A camera column pans by walking a motor's pinion round a gear on a fixed stem. You design that gear. It runs greased, inside a dry housing.

The pinion has 14 teeth, module 0.8, 20°, profile shift +0.2, and its axis is 15.2 mm from the stem's. Its teeth cover z 103.5 to 111.5, measured from the column's tilt axis.

The stem is 9.98 mm across up to z 111.5, where it widens to 17 mm, so the gear goes on from below. A corrugated tolerance ring, 10 mm long and 0.8 mm thick before it is squeezed, is first put into the gear from the upper end; it grips the stem and slips at 5 N m. That is the most the teeth ever see.

Room is short: a magnet ends at z 99, and a nut begins at z 112.25. A carrier plate with its top at z 103 surrounds the stem, with a 15.5 mm hole. The volume is 10 a year.

Centres of 15.2 mm and a 14-tooth pinion leave 2 × 15.2 / 0.8 − 14 = 24 teeth. The pinion's shift of +0.2 must be taken back here, so the gear gets −0.2 and the centres stay standard.

At the slipping torque the teeth carry 5 N m / 9.6 mm = 520 N. Over an 8 mm face, with a form factor of about 0.3, the root sees some 270 MPa. I choose 420 stainless steel, hobbed and hardened, for that and for wear.

The tolerance ring needs 10 mm of length and the teeth give only 8. A hub 4 mm long and 14.5 mm across makes up the rest. It reaches down through the carrier's hole with 0.5 mm to spare all round.

The ring's seat is 11.5 mm in diameter and opens at the toothed end. It stops 2 mm short of the hub's end, where a plain 10 mm bore centres the gear on the stem.

The model, in build123d:

```python
"""Pan gear. z = 0 is the hub's lower end, 99.5 mm above the column's tilt axis."""

import math
from build123d import *

UP = (0, 0, 1)
SIDES = (-1, 1)
CLUTCH_T = 0.75
PAN_CLUTCH_L = 10
MODULE = 0.8
GEAR_TEETH = 24
SHIFT = 0.2
BACKLASH = 0.06
GEAR_HUB_L = 4
GEAR_FACE = 8
GEAR_BORE = 10
GEAR_HUB_D = 14.5


def polar(r, angle, z=0):
    return r * math.cos(math.radians(angle)), r * math.sin(math.radians(angle)), z


def outline(corners, plane=Plane.XY):
    """A polygon; a corner with a third number is rounded to that radius."""
    with BuildSketch(plane) as sketch:
        with BuildLine():
            Polyline(*[c[:2] for c in corners], close=True)
        make_face()
        for x, y, r in (c for c in corners if len(c) > 2):
            fillet(sketch.vertices().sort_by_distance((x, y, 0))[0], r)
    return sketch.sketch


def section(corners):
    """The half section (radius, z) of a round piece."""
    return outline(corners, Plane.XZ)


def involute(count, shift=0.0, helix=0.0):
    """A gear of 20 degrees: its base, root and tip radius, and half a tooth's angle at any radius."""
    lean = math.cos(math.radians(helix))
    pressure = math.atan(math.tan(math.radians(20)) / lean)
    pitch_r = MODULE * count / 2 / lean
    base, tip, root = pitch_r * math.cos(pressure), pitch_r + MODULE * (1 + shift), pitch_r - MODULE * (1.25 - shift)
    roll = lambda a: math.tan(a) - a
    thick = (MODULE * (math.pi / 2 + 2 * shift * math.tan(math.radians(20))) - BACKLASH) / lean
    return base, root, tip, lambda r: math.degrees(thick / 2 / pitch_r + roll(pressure) - roll(math.acos(min(base / r, 1))))


def teeth(count, shift=0.0):
    """The outline of a spur gear, with a tooth on +x."""
    base, root, tip, half = involute(count, shift)
    radii = [max(base, root) + (tip - max(base, root)) * (k / 4) ** 1.5 for k in range(5)]
    with BuildSketch() as sketch:
        with BuildLine():
            for mid in (k * 360 / count for k in range(count)):
                for s in SIDES:
                    Spline(*[polar(r, mid + s * half(r)) for r in radii])
                    if root < base:
                        Line(polar(root, mid + s * half(root)), polar(base, mid + s * half(root)))
                ThreePointArc(polar(tip, mid - half(tip)), polar(tip, mid), polar(tip, mid + half(tip)))
                ThreePointArc(polar(root, mid + half(root)), polar(root, mid + 180 / count), polar(root, mid + 360 / count - half(root)))
        make_face()
    return sketch.sketch


def clutch_seat(bore, top, length):
    """The corners of a tolerance ring's seat in a wheel, from its mouth."""
    r = bore / 2 + CLUTCH_T
    return [(r + 0.3, top), (r, top - 0.3), (r, top - length), (bore / 2, top - length)] if length else [(bore / 2, top)]


def gear_blank(bore, hub_d, hub_l, count, shift, clutch):
    tip, top = MODULE * (count / 2 + 1 + shift), hub_l + GEAR_FACE
    return [(bore / 2 + 0.3, 0), (hub_d / 2 - 0.3, 0), (hub_d / 2, 0.3), (hub_d / 2, hub_l), (tip, hub_l), (tip, top), *clutch_seat(bore, top, clutch), (bore / 2, 0.3)]


PAN_GEAR = (GEAR_BORE, GEAR_HUB_D, GEAR_HUB_L, GEAR_TEETH, -SHIFT, PAN_CLUTCH_L)
sizes = PAN_GEAR

(_, _, hub_l, count, shift, _), blank = sizes, gear_blank(*sizes)
with BuildPart() as part:
    extrude(teeth(count, shift).moved(Pos(0, 0, hub_l)), GEAR_FACE, dir=UP)
    revolve(section([(0, 0), *blank[1:4], (0, hub_l)]), Axis.Z)
    revolve(section([(0, blank[5][1]), *blank[6:], blank[0], (0, 0)]), Axis.Z, mode=Mode.SUBTRACT)

result = part.part
```
